On each track hub of a rescue robot a ring separates the outer main sprocket from the flipper's sprocket. The same ring carries the bearing on which the flipper's inner plate swings.

Measured outward from the main sprocket's face:
- the flipper sprocket's face lies at 50 mm; six M4 screws into the hub press it onto the ring;
- a sealed bearing, 50 × 65 × 7 mm, lies from 35 to 42 mm and must not creep inward;
- a hexagon hub, 40 mm across flats and 46.2 over its corners, passes through;
- the main sprocket is solid out to a diameter of 58 mm.

The bearing carries up to 320 N, and the ring turns with the hub in dust and grit. Light weight counts. Eight are needed a year.

Between a 46.2 mm hexagon and a 50 mm bearing there is room for only a thin ring, so it must be round and true. I turn it from 6061 tube.

The bore is 46.3 mm and centres on the hexagon's six corners. The length is 50 mm. For the first 35 mm the outside is 52 mm, which makes a 1 mm shoulder for the bearing and still sits on the solid part of the sprocket. From there it is 50.01 mm, so the bearing's inner ring is a light press.

The journal's wall is 1.85 mm, an area of 280 mm². Even with 3 kN in each of the six screws the clamping stress is 18,000 / 280 = 64 MPa, well within 6061-T6.

The ring is anodised against wear and dirt. The journal is masked, because the coating would change its fit.

CAD program (CadQuery, mm):

```python
"""Outer hub ring. It carries the inner flipper plate's bearing against a shoulder."""

import cadquery as cq

BEARINGS = {"6004": (20, 42, 12), "6005": (25, 47, 12), "6803": (17, 26, 5), "6804": (20, 32, 7), "6810": (50, 65, 7),
            "6901": (12, 24, 6), "7001": (12, 28, 8), "7900": (10, 22, 6)}  # ISO 15: bore, outside, width
LEAD = 0.5  # lead-in chamfer
K5 = 0.01  # by which a journal is over size where a bearing is pressed on
SPROCKET_T = 6
CHAIN_GAUGE = 40  # between the two chains of a main track
MAIN_Y, FLIPPER_Y = 140, 216  # middles of the tracks
HUB_RING_BORE = 46.3
HUB_SHOULDER_D = 52
PLATE_T = 3
PLATE_GAP = 26
HUB_Y1 = FLIPPER_Y - SPROCKET_T / 2

ROOT_Y = FLIPPER_Y - PLATE_GAP / 2 - PLATE_T  # the inner flipper plate's inboard face
ROOT_BEARING_Y = ROOT_Y + (PLATE_T - BEARINGS["6810"][2]) / 2
OUTER_RING_Y = MAIN_Y + (CHAIN_GAUGE + SPROCKET_T) / 2

journal, shoulder, length = BEARINGS["6810"][0] + K5, ROOT_BEARING_Y - OUTER_RING_Y, HUB_Y1 - OUTER_RING_Y
ring = (
    cq.Workplane("XY")
    .circle(HUB_SHOULDER_D / 2)
    .extrude(shoulder)
    .faces(">Z")
    .workplane()
    .circle(journal / 2)
    .extrude(length - shoulder)
    .faces(">Z")
    .workplane()
    .hole(HUB_RING_BORE)
)
ring = ring.faces("<Z").edges(cq.selectors.RadiusNthSelector(0)).chamfer(LEAD)
ring = ring.faces("<Z").edges(cq.selectors.RadiusNthSelector(-1)).chamfer(0.3)
ring = ring.faces(">Z").edges().chamfer(0.3)

result = ring
```
